The magazine of a bin stacker hangs its empties on a fork: two arms, a cross member, and a plate that bolts to the lift. Design the cross member, 24 a year.

Heights count from the arms' underside, widths from the centre plane. The arms are 63.5 mm wide and 31.8 mm high, centred 245 mm out on each side, and meet the member's front. The plate touches its back over 82 mm to each side, from 12 mm upward. The plate's lower bolts are 79 mm up and have 13 mm heads on the member's side.

In front of the plate 55 mm are free before a pusher. Covers stand 287 mm out on each side.

Each arm brings about 55 N, bins and gripper included, 190 mm in front of the member's own axis. The pile is over a metre high, so twist would show at its top.

The arms load this beam mostly in torsion: 55 N x 190 mm is 10 N m at each end. A closed section resists that far better than a flat or a channel, so I use rectangular S235 tube, 63.5 x 31.75 mm with a 2.3 mm wall. It is the arms' own stock, stood on edge.

Upright, it is twice as high as the arms and stays 9 mm below the heads of the plate's lower bolts. Its 31.75 mm depth leaves over 20 mm before the pusher.

It is sawn to 553.5 mm. The ends are then flush with the arms' outer sides and 10 mm inside the covers.

Shear stress is 10,400 / (2 x 1,802 x 2.3) = 1.3 MPa. Over the 163 mm from plate to arm the twist lowers the gripper by about 0.02 mm. There are no holes: arms and plate are welded on, and the fork is painted as one.

CAD program (OpenSCAD, mm):

```openscad
// Fork beam.

$fn = 96;

INCH = 25.4;
TUBE_WALL = 2.3;
TUBE_R = 4.5;
FORK_TUBE = [2.5 * INCH, 1.25 * INCH];
FORK_Y = 245;
eps = 0.01;

module rect(size, r) {
    offset(r = r) offset(delta = -r) square(size);
}

// A rectangular tube along y, centred on y = 0.
module tube(length, size) {
    rotate([90, 0, 0])
        difference() {
            linear_extrude(height = length, center = true)
                rect(size, TUBE_R);
            linear_extrude(height = length + 2 * eps, center = true)
                translate([TUBE_WALL, TUBE_WALL])
                    rect([size[0] - 2 * TUBE_WALL, size[1] - 2 * TUBE_WALL], TUBE_R - TUBE_WALL);
        }
}

tube(2 * FORK_Y + FORK_TUBE[0], [FORK_TUBE[1], FORK_TUBE[0]]);
```
